- Holds a toy car's leg at the angle to which a child swings it, in 15° steps, and lets it click on under a hand's force or in a crash.
- All positions are distances from the car's centre plane, along the leg's swivel axis.
- Leg: a flange 19 across, with a bore of 12.6 and 24 radial teeth facing the centre. They are 0.8 deep with 40° flanks at 17.6 diameter, about a pitch plane at 14.6.
- Hull and its cap: a square guide of 19.2, in walls from 11.4 to 12.9.
- Coil spring: 10.6 inside and 13.2 outside, from a wall at 4.5 to this part at 11.7. It gives 45 N.
- A motor lead with a plug of 5.8 × 4.5 must pass through the middle, and must never rub on the spring.
- Driving loads the joint with up to 0.28 N·m.
- Dry, some dust; 400,000 a year.

This part must slide without turning, under load, again and again. Acetal slides well on other plastics without grease, and it moulds in a two-part tool because every feature points along the axis.

A plate 19 mm square and 1.8 mm thick runs in the guide and takes the torque. On its outer side a 17.6 mm disc carries 24 teeth to match the flange. Flat crests allow 40° flanks with only 0.8 mm of lift. They touch the flange's teeth between 12.6 and 17.6 mm across, at a mean radius of 7.5 mm. Before friction they hold 45 × 7.5 × tan 40° = 0.28 N·m, which only equals the load from driving. The margin comes from friction: a modest coefficient of 0.15 acts like flanks 8.5° steeper, and 45 × 7.5 × tan 48.5° = 0.38 N·m.

A 10.2 mm spigot on the inner side centres the spring and keeps it off the lead. It ends 1.05 mm short of the wall, so the dog can clear the teeth and then stops. The bore is 7.8 mm, because the plug measures 7.3 mm across its corners. That leaves the spigot a wall of about 1.1 mm.

The model, in FreeCAD:

```python
"""Index dog. Slides in the hull without turning and holds the teeth of the leg's flange."""

import math
import FreeCAD as App
import Part
from FreeCAD import Vector

WALL = 1.8
DRAFT = 1
TUBE_D = 16
CLUTCH_TEETH = 24
CLICK = 360 / CLUTCH_TEETH
LIFT = 1.05
DOG_X = 11.7
DOG_TEETH_X = 14.6
DOG_SPRING_L = 7.2
SPRING_WALL_X = DOG_X - DOG_SPRING_L
DOG_SIDE = 19
DOG_BORE = 7.8
DOG_SPIGOT_D = 10.2
DOG_TEETH_D, DOG_TEETH_DEPTH, DOG_FLANK = 17.6, 0.8, 40  # it holds 0.38 N m with a friction coefficient of 0.15


def sin(angle):
    return math.sin(math.radians(angle))


def cos(angle):
    return math.cos(math.radians(angle))


def tan(angle):
    return math.tan(math.radians(angle))


def polar(r, angle, z):
    return Vector(r * cos(angle), r * sin(angle), z)


def flat(points):
    return Part.Face(Part.makePolygon(points + points[:1]))


def peg(d, root, tip, draft=DRAFT):
    """A round boss or core pin along z, d across at its root and drafted toward its tip."""
    length = abs(tip - root)
    return Part.makeCone(d / 2, d / 2 - length * tan(draft), length, Vector(0, 0, root), Vector(0, 0, tip - root))


def faceted(polygons):
    """A solid bounded by flat polygons."""
    return Part.makeSolid(Part.Shell([flat(p) for p in polygons]))


def block(x0, x1, y0, y1, root, tip, draft=DRAFT):
    """A rectangle drawn from z = root to z = tip, its sides drafted toward the tip."""
    lean = abs(tip - root) * tan(draft)
    low = [Vector(x0, y0, root), Vector(x1, y0, root), Vector(x1, y1, root), Vector(x0, y1, root)]
    high = [
        Vector(x0 + lean, y0 + lean, tip),
        Vector(x1 - lean, y0 + lean, tip),
        Vector(x1 - lean, y1 - lean, tip),
        Vector(x0 + lean, y1 - lean, tip),
    ]
    return faceted([low, high, *([low[k - 1], low[k], high[k], high[k - 1]] for k in range(len(low)))])


def face_teeth(r, pitch_z, depth, back_z, phase, land):
    """A disc from z = back_z with radial clutch teeth about z = pitch_z, as deep as depth at radius r; a crest lies at the angle phase. Crests and roots are flat over the angle land."""
    way, reach = math.copysign(1, pitch_z - back_z), 1.05
    rim = [
        polar(r * reach, phase + k * CLICK / 2 + turn, pitch_z + way * (-1) ** k * depth / 2 * reach)
        for k in range(2 * CLUTCH_TEETH)
        for turn in (-land / 2, land / 2)
    ]
    back = [Vector(p.x, p.y, back_z) for p in rim]
    centre = Vector(0, 0, pitch_z)
    return faceted([
        back,
        *([centre, rim[k - 1], rim[k]] for k in range(len(rim))),
        *([rim[k - 1], rim[k], back[k], back[k - 1]] for k in range(len(rim))),
    ])


DOG_LAND = CLICK / 2 - math.degrees(DOG_TEETH_DEPTH / tan(DOG_FLANK) / (DOG_TEETH_D / 2))  # flat crests make the flanks steep without more lift

half, tip = DOG_SIDE / 2, SPRING_WALL_X + LIFT
dog = peg(DOG_TEETH_D, DOG_X, DOG_TEETH_X + 1)
dog = dog.cut(face_teeth(DOG_TEETH_D / 2, DOG_TEETH_X, DOG_TEETH_DEPTH, DOG_TEETH_X + 2, CLICK / 2, DOG_LAND))
dog = dog.fuse(block(-half, half, -half, half, DOG_X, DOG_X + WALL)).removeSplitter()
dog = dog.fuse(peg(DOG_SPIGOT_D, DOG_X, tip)).removeSplitter()  # centres the spring, keeps it off the wires and ends the lift
dog = dog.cut(Part.makeCone(TUBE_D / 2 - 2.2, TUBE_D / 2 - 2.1, DOG_TEETH_X + 2 - DOG_X - WALL, Vector(0, 0, DOG_X + WALL)))
dog = dog.cut(Part.makeCone(DOG_BORE / 2, DOG_BORE / 2 + 0.1, DOG_X + WALL - tip, Vector(0, 0, tip)))

result = dog.removeSplitter()
Part.show(result)
```
